Design the floor that carries the equipment in our control cabinet. Datum is the middle of the cabinet's front face, x to the right, y to the rear.

The frame leaves an opening from x = −550 to 550 and y = 50 to 750 mm. The rails round it must stay free, because panel flanges sit on them. Two bearers, 50 mm wide and level with the rails' tops, cross it at x = ±250, with M5 threads at y = 70 and 730.

On the floor stand:
- a controller, 30 kg, 440 by 450 mm, centred on (−240, 470), with M5 screws at x = −420 and −60, y = 235 and 705;
- a computer, 2.2 kg, with M5 at (220, 260) and (440, 260);
- the foot of the electric plate, with M5 at x = −480, −380, −200 and −100, y = 177.

All screws go in from above; nobody can reach underneath.

A flat sheet of galvanised steel, 1,096 by 696 by 3 mm, fills the opening with 2 mm to spare all round and so stays off the rails. It needs no paint.

The heavy controller sits almost centrally over the left bearer. At most 205 mm of it overhangs the bearer's edge, which puts about 137 N on a 102 mm lever. Over 450 mm of sheet that is 21 MPa, so 3 mm is enough without folds. The sheet's ends overhang by 273 mm; on the right only the light computer stands there.

Ten countersunk rivet nuts take the equipment's screws. They lie flush, so the cases stand flat, and need no hand below. The four holes over the bearers are 6.6 mm for M5, which absorbs the error of a welded frame.

The part in FreeCAD (millimetres):

```python
"""Cabinet floor."""

import FreeCAD as App
import Part
from FreeCAD import Vector


def grid(us, vs):
    return [(u, v) for u in us for v in vs]


def shifted(spots, by):
    return [(u + by[0], v + by[1]) for u, v in spots]


def both(size, middle=0):
    return (middle - size, middle + size)


RIVET_NUT_HOLE = 7
RIVET_NUT_HEAD = 9

WIDTH = 1200
DEPTH = 800
SQUARE = 50
LONG_RAIL_L = WIDTH - 2 * SQUARE
SHORT_RAIL_L = DEPTH - 2 * SQUARE
SHORT_RAIL_HOLES = both(330)
BEARER_X = 250
FLOOR_T = 3
CONTROLLER, CONTROLLER_AT, COMPUTER, COMPUTER_AT = (450, 440, 310), (-240, 470), (200, 180, 70), (330, 260)
CONTROLLER_HOLES, COMPUTER_HOLES = grid(both(CONTROLLER[0] / 2 + 10), both(180)), grid(both(COMPUTER[0] / 2 + 10), [0])
BACKPLATE_AT = (-290, 205)
BACKPLATE_HOLES = grid((*both(190), *both(90)), [-28])
FLOOR_SCREWS = grid(both(BEARER_X), [DEPTH / 2 + y for y in SHORT_RAIL_HOLES])
FLOOR_NUTS = shifted([(v, u) for u, v in CONTROLLER_HOLES], CONTROLLER_AT) + shifted(COMPUTER_HOLES, COMPUTER_AT) + shifted(BACKPLATE_HOLES, BACKPLATE_AT)

xs, ys = both(LONG_RAIL_L / 2 - 2), both(SHORT_RAIL_L / 2 - 2, DEPTH / 2)
flat = Part.makeBox(xs[1] - xs[0], ys[1] - ys[0], FLOOR_T, Vector(xs[0], ys[0], 0))
flat = flat.makeFillet(5, [e for e in flat.Edges if abs(e.Length - FLOOR_T) < 1e-6])

holes = [Part.makeCylinder(6.6 / 2, FLOOR_T + 2, Vector(x, y, -1)) for x, y in FLOOR_SCREWS]
holes += [Part.makeCylinder(RIVET_NUT_HOLE / 2, FLOOR_T + 2, Vector(x, y, -1)) for x, y in FLOOR_NUTS]
flat = flat.cut(holes)

# 90 degree sinks, RIVET_NUT_HEAD wide at the top face
sink = RIVET_NUT_HEAD / 2 + 1
flat = flat.cut([Part.makeCone(0, sink, sink, Vector(x, y, FLOOR_T + 1 - sink)) for x, y in FLOOR_NUTS])

result = flat
Part.show(result)
```
